Inside a robot's arm the main harness ends and the forearm's begins. Carry the three connections between them, so that a technician can part them by hand.

Two raised M4 bosses are the fixing: datum midway between them, bosses at y ±24, z up from their faces. The pocket is free from y −40 to 38.5 and up to z 42. The leads come from the +x side and leave toward the bosses.

The parts to carry are a power socket of 26 × 14 mm, a signal socket of 22 × 14 mm, and an M12 × 1 air union with a 14 mm hexagon. Each socket has a 2 mm flange with M3 screws 11 mm either side of its middle. A mated plug stands 25 mm toward the bosses, and its leads need 10 mm more to turn. Unplugging takes up to 80 N. The space is sealed but may be damp. 1,200 a year.

All three connections point along x, so they belong on one upright standing across the pocket. Plug and leads need 35 mm. With the upright's outer face at x 49, that leaves 14 mm to the boss screws, enough for a driver.

The width is the tight direction. In 76 mm I place the union at y −28, the power socket at −5 and the signal socket at 23. The strip between the two windows is then 3.6 mm. All sit at z 20.5, and the upright is 36 mm high, so the upper M3 threads have their middles 4.5 mm below the edge.

I use 3.04 mm steel, since the M3 and M12 threads are cut straight into it and loose nuts would be hard to hold here. With half of the 80 N on the signal socket's upper screw, the two narrow strips beside its window would see about 65 MPa even if they carried it alone. The part is laser cut, bent once, tapped in a jig and zinc plated. The two lower M3 holes begin only 2.2 mm from the bend, which would pull them out of round, so they are left out of the laser cutting and drilled 2.5 mm in that jig.

The part in OpenSCAD (millimetres):

```openscad
// Coupling bracket.

$fn = 96;

clear_4 = 4.5;
thin_plate = 3.04;
eps = 1;

plug_bracket_screws = 24;

wide = 76;
heel = 6;
foot = 49;
high = 36;
sheet = thin_plate;
bend = 3;

couplings = [[-5, 26], [23, 22]];  // power, signal: place along y, width
coupling_at = 20.5;
coupling_deep = 14;
coupling_screws = 11;
coupling_thread = 3;
union_at = -28;
union_thread = 12;  // M12 is the fine thread of the air union

module rounded(size, r) {
    offset(r = r) square([size[0] - 2 * r, size[1] - 2 * r], center = true);
}

// The space within the bend, grown by r from the bend's centre.
module within_bend(r) {
    far = 20;
    offset(r = r)
        translate([-heel - far, sheet + bend])
            square([foot - sheet - bend + heel + far, high + far]);
}

module side() {
    intersection() {
        difference() {
            within_bend(bend + sheet);
            within_bend(bend);
        }
        translate([-heel, -eps]) square([heel + foot + eps, high + eps]);
    }
}

// Openings in the upright plate, drawn in y and z.
module openings() {
    for (c = couplings) translate([c[0], coupling_at]) {
        rounded([c[1] + 0.4, coupling_deep + 0.4], 1);
        for (s = [1, -1])
            translate([0, s * coupling_screws]) circle(d = coupling_thread);
    }
    translate([union_at, coupling_at]) circle(d = union_thread);
}

difference() {
    rotate([90, 0, 0]) linear_extrude(height = wide, center = true) side();

    for (y = [plug_bracket_screws, -plug_bracket_screws])
        translate([0, y, -eps]) cylinder(d = clear_4, h = sheet + 2 * eps);

    translate([foot - sheet - eps, 0, 0])
        rotate([90, 0, 90])
            linear_extrude(height = sheet + 2 * eps) openings();
}
```
